This cap ties magnets, shaft and two folding blades into one rotor, which peaks at 10,200 rpm. 200,000 a year.

Datum: motor axis, and the face on which the motor stands, z up.
- Magnet ring: steel, 18.8 outside, 17.6 inside, top edge at z 9.9.
- Shaft: 2.02 mm at its upper end, which reaches z 12. It must stay in by itself.
- The shim on the upper bearing ends at z 8.4; it is 3 across and turns with the rotor. The windings, 14 across, reach z 8.6 and need cooling air.
- Blades: each swings on a shoulder screw with 2.4 mm of M1.6 thread, 4.75 from the axis, on opposite sides. Shoulders, 2.4 across, and blade bosses, 5.8 across, stand on a flat at z 12.

Each blade pulls outward with 40 N at full speed, and the pair lifts 1.2 N. Run-out matters, since a camera rides on the same airframe.

Run-out decides the process. The spigot that centres the magnets and the bore that grips the shaft are turned in one chucking from 6061 aluminium bar; then the top is faced, and windows and threads are milled.

The spigot is 17.56 across and enters the ring by 0.9, which leaves a thin gap for adhesive. The bore is 2.00 for a 2.02 shaft. A hub, 4.4 across, lengthens it to 3.6 and comes down onto the shim at z 8.4, so the bell also sets the rotor's height. The rest of the underside stays at z 9, 0.4 above the windings.

The face is 3 thick, enough for the screws' 2.4 of thread. Two curved windows, 4 wide, lie a quarter turn from the threads and let air through to the windings. About 2 mm of metal remains between a window's end and a thread, where the blades' 40 N comes in.

CAD program (FreeCAD, mm):

```python
"""Motor bell. The rotor's cap, with two windows and the threads of the blade screws.
z = 0 lies 6 below the face on which the motor stands, so heights here are 6 more than the brief's."""

import math

import FreeCAD as App
import Part
from FreeCAD import Vector

BELL_D, BELL_TOP = 18.8, 18
TUBE_TOP = 13.6
RING_ID = 17.6
RING_TOP = 15.9
BELL_UNDER = 15
HUB_D = 4.4
BEARING = (2, 5, 2.5, 6.2, 0.6)  # MF52ZZ: bore, outside, width, flange, its width
SHIM_T = 0.2
HUB_Z = TUBE_TOP + BEARING[4] + SHIM_T
VENT_R, VENT_W, VENT_HALF = 5.6, 4, 36
BLADE_THREAD = 1.6
PIVOT_R = 4.75


def turned(profile):
    """A half section (r, z) revolved about z."""
    points = [Vector(r, 0, z) for r, z in profile]
    face = Part.Face(Part.makePolygon(points + points[:1]))
    return face.revolve(Vector(0, 0, 0), Vector(0, 0, 1), 360)


def polar(r, angle):
    """The offset r along an angle in degrees, in the XY plane."""
    a = math.radians(angle)
    return Vector(r * math.cos(a), r * math.sin(a), 0)


def vent(middle):
    """A round-ended window along the circle VENT_R, from the bell's underside to its top."""
    start, end = middle - VENT_HALF, middle + VENT_HALF
    inner, outer = VENT_R - VENT_W / 2, VENT_R + VENT_W / 2
    start_tip = polar(VENT_R, start) + polar(VENT_W / 2, start - 90)
    end_tip = polar(VENT_R, end) + polar(VENT_W / 2, end + 90)
    wire = Part.Wire([
        Part.Arc(polar(outer, start), polar(outer, middle), polar(outer, end)).toShape(),
        Part.Arc(polar(outer, end), end_tip, polar(inner, end)).toShape(),
        Part.Arc(polar(inner, end), polar(inner, middle), polar(inner, start)).toShape(),
        Part.Arc(polar(inner, start), start_tip, polar(outer, start)).toShape(),
    ])
    wire.translate(Vector(0, 0, BELL_UNDER))
    return Part.Face(wire).extrude(Vector(0, 0, BELL_TOP - BELL_UNDER))


bore, rim, spigot = BEARING[0] / 2, BELL_D / 2, RING_ID / 2 - 0.02
bell = turned([(bore, HUB_Z), (HUB_D / 2, HUB_Z), (HUB_D / 2, BELL_UNDER), (spigot - 0.2, BELL_UNDER), (spigot, BELL_UNDER + 0.2), (spigot, RING_TOP),
               (rim, RING_TOP), (rim, BELL_TOP - 0.4), (rim - 0.4, BELL_TOP), (bore, BELL_TOP)])
for middle in (90, 270):
    bell = bell.cut(vent(middle))
for x in (PIVOT_R, -PIVOT_R):
    bell = bell.cut(Part.makeCylinder(BLADE_THREAD / 2, BELL_TOP - BELL_UNDER, Vector(x, 0, BELL_UNDER)))

result = bell
Part.show(result)
```
